Two fine screws aim a laser head, and each is turned by a knob between finger and thumb. Distances are along the screw's axis from the face that its bush sits on, at mid travel.
- Fit the screw's shank, 3.45 mm in diameter from 8.4 to 16.4 mm, with a 4 mm shoulder at 8.4 mm. An M3 x 3 set screw bears on its flat at 11.9 mm, 1.45 mm from the axis.
- Clear the bush, 6 mm in diameter out to 6 mm, and stop on its 8 mm collar, 1.5 mm thick, after 1.9 mm of inward travel.
- Turn against a brake of 20 N mm, and let a hand set 5 degrees.
- At one of the two places a block stands 6.5 mm from the axis, and leads pass 9 mm from it, up to 21 mm out.
- End within 43 mm.
- Splashes, 15 to 30 °C.
- 400 a year, two per head.

The nearby block limits the diameter. At 9.5 mm the knob keeps 1.75 mm from it, and the M3 x 3 set screw ends 0.3 mm below the surface, where it can't catch a finger. The 20 N mm brake then takes about 4 N at the rim (20 / 4.75), and 5 degrees is 0.4 mm of rim movement.

The knob is 25 mm long and starts at 3.4 mm. Its outer end therefore stands 7 mm past the leads, and the straight knurl covers the last 10 mm, where fingers can reach it. The plain barrel below gives the lathe something to hold.

Inside, a 6.2 mm pocket 5 mm deep slides over the bush. The bush stands 4.5 mm above its collar, so the knob's end meets the collar with 0.5 mm still free in the pocket. The floor of the pocket seats on the screw's shoulder, and a 3.5 mm bore centres the shank.

I turn it from 6061, cross-drill and tap it for the set screw, and anodise it against splashes and handling.

The part in CadQuery (millimetres):

```python
"""Knob. z = 0 is its inner end, 3.4 mm out from the face that the bush sits on; z points outward."""

import cadquery as cq

BREAK = 0.3
KNOB_D, KNOB_L, KNOB_NOSE_D, KNOB_NOSE_L, KNOB_HOLE = 9.5, 25, 7, 2, 2
KNURL_L, KNURL_TEETH, KNURL_DEPTH = 10, 60, 0.2  # straight knurl DIN 82 RAA 0.5
KNOB_SKIRT_D, KNOB_SKIRT_L, KNOB_BORE, KNOB_BORE_DEPTH = 6.2, 5, 3.5, 14
KNOB_SET_Z = 8.5

r = KNOB_D / 2
knob = (
    cq.Workplane("XZ")
    .polyline([(0, 0), (KNOB_NOSE_D / 2, 0), (r, KNOB_NOSE_L), (r, KNOB_L - BREAK),
               (r - BREAK, KNOB_L), (0, KNOB_L)])
    .close()
    .revolve(360, (0, 0, 0), (0, 1, 0))
    .faces(">Z").workplane()
    .polarArray(r, 0, 360, KNURL_TEETH)
    .polygon(4, 2 * KNURL_DEPTH)
    .cutBlind(-KNURL_L)
    .faces("<Z").workplane()
    .hole(KNOB_SKIRT_D, KNOB_SKIRT_L)
    .faces("<Z").workplane()
    .hole(KNOB_BORE, KNOB_BORE_DEPTH)
    .faces(">Z").workplane()
    .cskHole(KNOB_HOLE, KNOB_HOLE + 2 * BREAK, 90)
)
set_hole = cq.Workplane("YZ", origin=(r, 0, KNOB_SET_Z)).circle(3 / 2).extrude(-r)  # M3

result = knob.cut(set_hole)
```
